- Carries the rotor of a small blower at up to 10,000 rpm, for five years.
- Datum: z = 0 at the lower face of the rotor's bush, which is brass, 3 long, with a 2.97 bore; the shaft is held by it.
- Two 683 ball bearings, 3 mm bore, sit at z = 4.6 to 7.6 and z = 8.2 to 11.2. Their inner rings must be free to slide, as a light spring of 1.8 N preloads them.
- A DIN 6799 ring, size 1.9 and 0.5 thick, bears on the upper bearing and takes that spring's force.
- The rotor weighs about 0.3 N, and its imbalance pulls with 0.2 N at most. The drive torque doesn't pass through the shaft.
- A label closes the space above at z = 13.
- 20,000 a year.

The loads are tiny; what counts is a true, hard, smooth surface. I use 420 stainless steel: turned with some stock left on, grooved, hardened and then ground centreless.

One diameter serves everything: 2.989, ground to ±0.002. A 683's bore may be anything from 2.992 to 3, so a shaft of 2.995 could be 0.003 too thick, and the spring's preload then wouldn't reach both bearings. At 2.989 there is 0.001 to 0.013 of play in the bearings and still 0.017 to 0.021 of press in the bush. With the most play the rotor can run 0.0065 off centre, which at 10,000 rpm adds about 0.2 N to the pull of its imbalance; 0.4 N in all is still tiny for the shaft and the bearings. With no steps, it can be ground in one pass.

The groove for the ring is 1.9 in diameter and 0.55 wide, and starts at z = 11.2, level with the upper bearing's face. Above it a land of 0.8 mm backs the ring. That makes the shaft 12.55 long and leaves 0.45 under the label. Both ends have 0.2 chamfers, to lead into bush and bearings.

The model, in CadQuery:

```python
"""Shaft."""

import cadquery as cq

BORE = 3
BEARING_W = 3
BEARING_Z = (4.6, 8.2)
LEAD_IN = 0.2
SHAFT_D = BORE - 0.011  # ground to within 0.002, it slides in every 683: their bores may be 0.008 under size
TUBE_TOP = BEARING_Z[1] + BEARING_W
RING_GROOVE = 1.9
RING_SLOT = 0.55
RING_LAND = 0.8
SHAFT_TOP = TUBE_TOP + RING_SLOT + RING_LAND


def make_ring(outer, inner, height):
    return cq.Workplane("XY").circle(outer / 2).circle(inner / 2).extrude(height)


shaft = (
    cq.Workplane("XY")
    .circle(SHAFT_D / 2)
    .extrude(SHAFT_TOP)
    .edges("%CIRCLE")
    .chamfer(LEAD_IN)
    .cut(make_ring(BORE, RING_GROOVE, RING_SLOT).translate((0, 0, TUBE_TOP)))
)

result = shaft
```
